A hanging post turns by hand on a vertical shaft, and its hoses must not be wound up. Design one block that, used twice, ends the swing. The post needs at least 270°.

About the shaft's axis: the post's round housing is 76 mm in diameter. A fixed flange lies 6 mm above the housing's top. One block hangs from this flange, set 1.5 mm outward to clear the housing. The other is fixed to the housing's side, its top 1.5 mm below the housing's top. Nuts under the flange stand on a 124 mm circle, are 18.5 mm over corners and hang down past the moving block's top.

An operator may shove the handle with 200 N, up to 450 mm from the axis, until the blocks meet. We use 240 a year.

One outline serves both places: a 30° sector of a ring, laser-cut from 15.9 mm S355 plate and welded on.

Its inner radius is 38 mm, so the moving block fits the housing without further work. The outer radius is 51 mm, because the nuts reach in to 52.8 mm and the moving block passes them. The flanks are radial, so the blocks meet nearly flat.

Two 30° sectors take 60° out of the circle. With the offset of the upper one, 301° of swing remains.

The thickness bridges the gap: the upper block reaches 9.9 mm below the housing's top and the lower one starts at 1.5 mm, so they overlap by 8.4 mm. The shove gives 90 N m, or about 2 kN at 45 mm. On some 96 mm² of contact that is 21 MPa.

That is the steady push only. A post that is still swinging when the blocks meet strikes harder: the shove puts in 90 J for each radian of free swing, and steel on steel gives little. The contact reaches the plate's 355 MPa at about 34 kN, 17 times the push. Whether blocks and welds stand the blow isn't shown, and must be tried with a fully loaded post before the stop is released.

The model, in build123d:

```python
"""Wrist stop. The origin is the centre of its arcs, at the block's underside; z points up in both places."""

import math
from collections import namedtuple
from build123d import *

T10 = 9.53
T16 = 15.88
Taper = namedtuple("Taper", "name bore od width cup roller rollers angle grams")
LockNut = namedtuple("LockNut", "name d height pitch washer tab tab_in")
Flange = namedtuple("Flange", "d t circle bolts screw")
Step = namedtuple("Step", "d length")
Swivel = namedtuple("Swivel", "bearing nut flange seal_d seal_w spread housing_d housing_l throat spigot gap proud root")
WRIST_ROOT = Step(35, 18)
WRIST = Swivel(Taper("32007", 35, 62, 18, 14, 6.4, 21, 16.8, 220), LockNut("7", 52, 8, 1.5, 1.25, 6, 2.5), Flange(155, T10, 124, 6, 10),
               seal_d=45, seal_w=8, spread=5, housing_d=76, housing_l=49, throat=57.15, spigot=70, gap=6, proud=1.5, root=(WRIST_ROOT,))
STOP_R = 51
STOP_HALF = 15
CUT = Mode.SUBTRACT


def sin(angle):
    return math.sin(math.radians(angle))


def cos(angle):
    return math.cos(math.radians(angle))


def polar(radius, angle):
    return radius * cos(angle), radius * sin(angle)


with BuildPart() as stop:
    with BuildSketch():
        Polygon((0, 0), polar(2 * STOP_R, -STOP_HALF), polar(2 * STOP_R, STOP_HALF), align=None)
        Circle(STOP_R, mode=Mode.INTERSECT)
        Circle(WRIST.housing_d / 2, mode=CUT)
    extrude(amount=T16)

result = stop.part
```
